Inside an oil tank, this line carries a pump's delivery to a tee fitting. Datum: the mouth of the tee's lower port, z up.

- Port 1, at (0, 0, 0), opens downward.
- Port 2, at (-7, 83, -10.5) mm, opens toward +x.
- Both are M8x1 double-cone ports for 4 mm tube, which goes 12.5 mm deep. Each is closed by a ferrule and a nut 12 mm long, which sit on the line before it is fitted. The nut must slide back clear of the port while the ferrule stays in it.
- A tank wall stands at x = 24 mm.
- Up to 0.6 L/min of mineral oil, 32 to 68 cSt, at 2.0 MPa, and 2.5 MPa at worst.
- Small errors in the position of the ports must be taken up at assembly.
- 3,000 a year.

Soft copper suits this job: the ferrules bite into it, and it can be eased by hand to meet ports that are slightly out of place. The tube is 4 mm with a 0.5 mm wall. At 2.5 MPa the wall sees 2.5 × 3 ÷ (2 × 0.5) = 7.5 MPa, and oil moves through the 3 mm bore at about 1.4 m/s.

The nuts set the route. Each end stays straight for 25 mm: 12.5 mm in the port and as much outside, where a 12 mm nut can slide back. So the tube first drops below the tee, crosses to the rear in one straight run, and turns back into the second port.

That takes two bends of a little over 90°, both at 8 mm radius, two tube diameters, so one bending tool does both. The far corner reaches less than 18 mm toward the wall at 24 mm. The cut length is about 145 mm.

The model, in CadQuery:

```python
"""Riser tube. The origin is the middle of the tee, 14.5 mm above the mouth of its lower port; z is up."""

import cadquery as cq

LID_Z = 192
PUMP_AT = (101, 14)
BELL_H = 37
CARRIER_H = 72
BELL_Z = LID_Z - BELL_H
CARRIER_Z = BELL_Z - CARRIER_H
PORT_Y = 16
VALVE_Z = 21
RIGHT_FACE = 24
WASHER_T = 1
UNION_L = 13
TUBE_D = 4
TUBE_WALL = 0.5
TUBE_BEND = 8
TUBE_IN = 12.5
TUBE_LEG = 35  # leaves 25 straight, on which a nut slides clear of its port
GAUGE_AT = (146, -53)
TEE_Z = 129
TEE_ARM = 14.5
TEE_STOP = TEE_ARM - TUBE_IN
UNION_STOP = (
    cq.Vector(*PUMP_AT, CARRIER_Z)
    + cq.Vector(RIGHT_FACE + WASHER_T + UNION_L - TUBE_IN, PORT_Y, VALVE_Z)
    - cq.Vector(*GAUGE_AT, TEE_Z)
)
RISER_PATH = [
    cq.Vector(0, 0, -TEE_STOP),
    cq.Vector(0, 0, -TEE_STOP - TUBE_LEG),
    UNION_STOP + cq.Vector(TUBE_LEG, 0, 0),
    UNION_STOP,
]
path = RISER_PATH

line = cq.Wire.makePolygon(path).fillet(TUBE_BEND)

pipe = (
    cq.Workplane(cq.Plane(origin=path[0], xDir=(1, 0, 0), normal=path[1] - path[0]))
    .circle(TUBE_D / 2)
    .circle(TUBE_D / 2 - TUBE_WALL)
    .sweep(line)
)

result = pipe
```
